The seat cushion of a treatment table needs a stiff base that carries foam and cover and screws on to a steel frame.

Datum: the leg hinge axis, x toward the head; y from the middle.
- The backrest's hinge axis is at x = 330 mm. The finished cushion stays 16 mm clear of both axes and is 650 mm wide.
- The cover is 1 mm thick and wraps 18 mm under the edge.
- The frame under the board measures x = 40 to 290 and y = ±300 outside, and is made of 40 mm wide tube.
- M6 screws come up through the frame at x = 60 and 270, y = ±250. The cushion must come off for re-covering, more than once.
- A patient of 250 kg sits on it, or kneels on it with 1,000 N on one knee.

Quantity: 400 a year.

Plywood takes staples, glue and nuts, and is stiff both ways, so the base is a 15 mm plywood board, routed to shape.

The frame leaves an opening 170 mm long in the x direction. A knee in its middle gives 1,000 x 170/4 = 42.5 Nm. If 150 mm of the board's width carries that, the stress is 7.6 MPa, low for plywood.

The outline is the cushion's less 1 mm of cover all round: 296 x 648 mm, with 24 mm corner radii that the cover can be drawn round. The board stands 23 mm beyond the frame lengthwise and 24 mm sideways. The cover's 18 mm wrap therefore lies beside the tubes, and the board sits flat on steel.

Four 8 mm holes take M6 tee nuts from above, before the foam goes on. Steel threads bear repeated removal, which wood screws would not. The holes are at least 39 mm from the edges, so the prongs do not split the wood.

CAD program (CadQuery, mm):

```python
"""Seat board."""

import cadquery as cq

SEAT_L = 330
GAP = 16
SEAT_SCREWS = (105, 250)
PAD_WIDTH = 650
PAD_RADIUS = 25
BOARD_T = 15
SKIN = 1
TEE_NUT_HOLE = 8

result = (
    cq.Workplane("XY", origin=(SEAT_L / 2, 0, 0))
    .rect(SEAT_L - 2 * (GAP + SKIN), PAD_WIDTH - 2 * SKIN)
    .extrude(BOARD_T)
    .edges("|Z")
    .fillet(PAD_RADIUS - SKIN)
    .faces(">Z")
    .workplane(origin=(SEAT_L / 2, 0, 0))
    .rarray(2 * SEAT_SCREWS[0], 2 * SEAT_SCREWS[1], 2, 2)
    .hole(TEE_NUT_HOLE)
)
```
